This part links a wafer robot's lift carriage to its balance cylinder and drive belt.
- Datum: axis of turn, y rearward; z 0 is the carriage's top (mm).
- Carriage: 80 wide, front at y −80, M4 threads at x ±22, y −72.
- Cylinder rod: x −76.5, y −53, ending at z 12. Two flanged sleeves (body 10.5, flange 16 × 2, together 5.3 between flanges) and 4 mm nuts grip it. It must float 0.7 sideways and 0.3 lengthwise.
- Belt post: hangs below x 54–64, M3 threads at x 59, y −52 and −44.
- Sensor flag: upright against a face at x 52, M3 screws at y −76 and −69, z 5.
- Upper bumper: meets z 10 at x 0, y −73.5.
- Keep clear of the drum (radius 66) and the idler pulley (from x 66.5).
- Loads: 77 N up at the rod; belt up to 134 N at x 68.3.
- Cleanroom; 100 yearly.

Rod, belt and flag all lie beside the drum, so the yoke is a flat 10 mm plate that reaches round it with 0.5 mm of clearance. It is milled from 6061-T6 aluminium and anodised gold.

The belt gives the worst bending. Its 134 N acts 68.3 − 22 = 46.3 mm beyond the right carriage screw. There the plate is 17.2 mm wide, or 9.2 mm without the screw head's hole, so the stress is 134 × 46.3 / (9.2 × 10² / 6) = 40 MPa.

At the rod an 18 mm recess leaves a web of 5 mm. The sleeves are 5.3 mm long together, which gives the 0.3 mm of float, and a 12 mm hole leaves them 0.75 mm all round. With the full 10 mm of plate, sleeves and nut would need more rod than there is.

The right edge stops at x 64, 2.5 mm short of the idler. The bumper strikes directly over the carriage, so its blow passes straight into the carriage.

CAD program (OpenSCAD, mm):

```openscad
// Yoke.

$fn = 96;

eps = 0.01;

// M3 and M4 screws
PITCH_3 = 0.5;
CLEARANCE_3 = 3.4;
CLEARANCE_4 = 4.5;
COUNTERBORE_3 = 6.5;
COUNTERBORE_4 = 8;
CAP_SUNK_4 = 4.5;

LIFT_GUIDE_HEIGHT = 16;  // size 15
COVER_D = 220;
SHEET = 1.5;
DIMPLE_H = 2;
PLATE_T = 12;
RAIL_SEAT = 1.5;
PLATE_Y = -COVER_D / 2 + SHEET + DIMPLE_H;
PLATE_BACK = PLATE_Y + PLATE_T;
RAIL_X = 22;
YOKE_T = 10;
YOKE_RIGHT = 64;
YOKE_STEP = -62;
YOKE_BACK = -38;
YOKE_EAR = 13;
YOKE_WEB = 5;
YOKE_FILLET = 3.2;
YOKE_SCREW_Y = 8;
FLAG_SCREW_Y = 7.5;
FLAG_SPAN = 7;
FLAG_SCREW_L = 6;
FLAG_X = 52;
FLAG_T = 1;
RAIL_Y = PLATE_BACK - RAIL_SEAT;
CARRIAGE_Y = RAIL_Y + LIFT_GUIDE_HEIGHT;
BELT_Y = -44;
BELT_POST_SPAN = 8;
BELT_POST_SUNK = 4;
BELT_POST_X = 54;
CYLINDER_AT = [-76.5, -53, 0];
ROD_HOLE = 12;
NUT_HOLE = 18;
DRUM_D = 132;
DRUM_R = DRUM_D / 2;

function arc(centre, r, from, to, steps = 24) =
    [for (k = [0:steps])
        let (a = from + (to - from) * k / steps)
        centre + r * [cos(a), sin(a)]];

// A blind tapped hole, down from the origin, for a screw that goes in by reach.
// It ends in the drill's point.
module thread(m, pitch, reach) {
    depth = ceil(2 * (reach + 1.5 * pitch)) / 2;
    drill_d = m - pitch;
    drill_depth = depth + 2 * pitch;
    rotate_extrude()
        polygon([
            [0, eps],
            [0, -drill_depth - 0.3 * drill_d],
            [drill_d / 2, -drill_depth],
            [drill_d / 2, -depth],
            [m / 2, -depth],
            [m / 2, eps]
        ]);
}

// Clearance hole with its counterbore, through the yoke
module cleared(hole, counterbore, sunk) {
    translate([0, 0, -eps])
        cylinder(d = hole, h = YOKE_T + 2 * eps);
    translate([0, 0, YOKE_T - sunk])
        cylinder(d = counterbore, h = sunk + eps);
}

module outline() {
    x = CYLINDER_AT[0];
    y = CYLINDER_AT[1];
    difference() {
        polygon(concat(
            arc([x, CARRIAGE_Y + YOKE_EAR], YOKE_EAR, 180, 270),
            [[FLAG_X, CARRIAGE_Y]],
            arc([FLAG_X + YOKE_FILLET, YOKE_STEP - YOKE_FILLET], YOKE_FILLET, 180, 90),
            arc([YOKE_RIGHT - YOKE_FILLET, YOKE_STEP + YOKE_FILLET], YOKE_FILLET, 270, 360),
            [[YOKE_RIGHT, YOKE_BACK], [0, YOKE_BACK], [0, y + YOKE_EAR]],
            arc([x, y], YOKE_EAR, 90, 180)
        ));
        circle(DRUM_R + 0.5, $fn = 360);
    }
}

difference() {
    linear_extrude(YOKE_T)
        outline();

    translate(CYLINDER_AT) {
        translate([0, 0, -eps])
            cylinder(d = ROD_HOLE, h = YOKE_T + 2 * eps);
        translate([0, 0, YOKE_WEB])
            cylinder(d = NUT_HOLE, h = YOKE_T);
    }

    // yoke screws
    for (side = [-1, 1])
        translate([side * RAIL_X, CARRIAGE_Y + YOKE_SCREW_Y, 0])
            cleared(CLEARANCE_4, COUNTERBORE_4, CAP_SUNK_4);

    // belt post screws
    for (side = [-1, 1])
        translate([(BELT_POST_X + YOKE_RIGHT) / 2, BELT_Y + (side - 1) * BELT_POST_SPAN / 2, 0])
            cleared(CLEARANCE_3, COUNTERBORE_3, BELT_POST_SUNK);

    // flag screws
    for (side = [-1, 1])
        translate([FLAG_X, CARRIAGE_Y + FLAG_SCREW_Y + side * FLAG_SPAN / 2, YOKE_T / 2])
            rotate([0, 90, 0])
                thread(3, PITCH_3, FLAG_SCREW_L - FLAG_T);
}
```
